This rocker carries a drive wheel and a castor of an indoor robot; 2,000 are needed a year, and positions are (ahead,up) in mm from the motor axle. It turns on a 14 mm pin at (50,−29), in flanged bushes 16 outside and 9 long, within a 28 mm gap between a block and the tyre. The motor's 15 mm axle, with a flat 6 below its centre, is pressed up by a bar with two M6 screws 32 apart, against 18 N m; a castor bracket bolts up against a face at height 25 with M6 at 190 and 220 ahead; the wheel brings 145 N, 40 outboard of the arm, and the castor 57 N, 46 outboard, tripled in shocks. It passes over a floor plate at heights 19 to 22 from x 90 to 164, and swings 4.6 degrees wheel-up to a stop at (145,30) and 7 degrees down to one at (−48,−32).

Both loads act outboard, so the bushes see more twist than weight: 145 × 40 + 57 × 46 = 8.4 N m. In a 20 mm thick arm their middles are 11 mm apart. The worse one takes about 870 N, or 7 MPa on 14 × 9 mm and 21 in a shock, which suits a polymer bush.

The blank is laser cut from 20 mm 6061-T6 plate, light and easy to tap. The pivot bore is reamed, and the axle saddle and castor face are milled.

The saddle opens downward, so the motor goes in from below. The underside beside it lies at −5.5, half a millimetre clear of the bar, so the screws press on the axle alone.

Ahead of the pivot a beam 20 high crosses the floor plate with 16 mm beneath it. It carries 145 × 50 = 7.3 N m at 5.4 MPa. The heel is cut at 7 degrees and lands flat on its stop.

The part in CadQuery (millimetres):

```python
"""Swing arm. About the motor's axle, which lies along z; y is up, x is ahead."""

import cadquery as cq

SIDES = (-1, 1)
SHEET = 2
CLEAR = {3: 3.4, 4: 4.5, 5: 5.5, 6: 6.6, 10: 11}  # ISO 273 medium
PLATE_Z = 104
BOX_Z = 36
WHEEL_D = 170
AXLE_Z = WHEEL_D / 2  # level with the castors, as on a flat floor; lifted, the drive wheels hang 15 lower
CASTOR_X = 205
AXLE_D = 15
ARM_W = 20
ARM_TOP = 18
ARM_RELIEF = -5.5
BEAM_UNDER = 38
BEAM_H = 20
PIVOT_X, PIVOT_Z = -50, 56  # low, so that braking takes little load off the wheel
PIVOT_BOSS = 14
BUSH_D = 16
BLOCK_Z = BOX_Z + SHEET
OUTRIGGER_W, OUTRIGGER_T, OUTRIGGER_PITCH = 50, 6, 30
CLAMP_PITCH = 32
DROOP = 7
DROOP_X = 48
DROOP_STOP = (20, 15)


def blind_thread(d, core, depth):
    """Profile of a tapped hole that enters at z = 0, from the drill's point to the mouth."""
    return [(0, depth + 3 + 0.3 * core), (core / 2, depth + 3), (core / 2, depth), (d / 2, depth), (d / 2, 0)]


M6_CORE, M6_DEPTH = 5, 16

ARM_PIVOT, ARM_PAD = (-PIVOT_X, PIVOT_Z - AXLE_Z), PLATE_Z + OUTRIGGER_T - AXLE_Z
PAD_ENDS = [CASTOR_X + s * OUTRIGGER_W / 2 for s in SIDES]
FIXTURE_HOLES = [(-DROOP_X, 0), (CASTOR_X, BEAM_UNDER + 4)]  # hold the arm on the mill and hang it in the oven


def arm_blank(allowance=0):
    """The swing arm's outline, with an allowance on the castor's pad. Its heel lands flat on the droop stop."""
    (u, v), top, pad = ARM_PIVOT, BEAM_UNDER + BEAM_H, ARM_PAD - allowance
    droop = cq.Location((u, v, 0), (0, 0, 1), -DROOP)
    tip, heel = (
        (droop * cq.Location((PIVOT_X - DROOP_X + s * 12, BLOCK_Z + DROOP_STOP[1] - PIVOT_Z, 0))).toTuple()[0]
        for s in SIDES
    )
    # a third number rounds that corner
    under = [(tip[0], tip[1], 3), (heel[0], heel[1], 3), (heel[0], ARM_RELIEF, 7), (u - PIVOT_BOSS, ARM_RELIEF, 7), (u - PIVOT_BOSS, v), (u + PIVOT_BOSS, v), (u + PIVOT_BOSS, BEAM_UNDER, 25),
             (PAD_ENDS[0] - 12, BEAM_UNDER, 10), (PAD_ENDS[0], ARM_PAD + 3), (PAD_ENDS[0], pad), (PAD_ENDS[1], pad)]
    over = [(PAD_ENDS[1], top, 10), (u + 10, top, 25), (u - 26, ARM_TOP, 10), (tip[0], ARM_TOP, 10)]
    points = under + over
    base = (0, 0, -ARM_W / 2)
    blank = cq.Workplane("XY", origin=base).polyline([p[:2] for p in points]).close().extrude(ARM_W)
    for x, y, r in (p for p in points if len(p) > 2):
        blank = blank.edges(cq.selectors.NearestToPointSelector((x, y, 0))).fillet(r)
    boss = cq.Workplane("XY", origin=base).center(u, v).circle(PIVOT_BOSS).extrude(ARM_W)
    return blank.union(boss)


arm = (
    arm_blank()
    .faces(">Z").workplane(origin=(0, 0, 0))
    .pushPoints([ARM_PIVOT]).hole(BUSH_D)
    .edges("%CIRCLE").filter(lambda e: abs(e.radius() - BUSH_D / 2) < 1e-6).chamfer(0.5)  # lead-in
    .faces(">Z").workplane(origin=(0, 0, 0))
    .center(0, -AXLE_D / 2).slot2D(2 * AXLE_D, AXLE_D, 90).cutThruAll()  # saddle for the 15 mm axle
)

clamp_holes = (
    cq.Workplane("XZ", origin=(0, ARM_TOP, 0))
    .pushPoints([(s * CLAMP_PITCH / 2, 0) for s in SIDES])
    .circle(6 / 2)  # M6
    .extrude(2 * ARM_TOP)
)
arm = arm.cut(clamp_holes)

tap = (
    cq.Workplane("XY")
    .polyline([*blind_thread(6, M6_CORE, M6_DEPTH), (0, 0)]).close()
    .revolve(360, (0, 0, 0), (0, 1, 0))
)
for s in SIDES:
    arm = arm.cut(tap.translate((CASTOR_X + s * OUTRIGGER_PITCH / 2, ARM_PAD, 0)))

arm = arm.faces(">Z").workplane(origin=(0, 0, 0)).pushPoints(FIXTURE_HOLES).hole(CLEAR[6])

result = arm
```
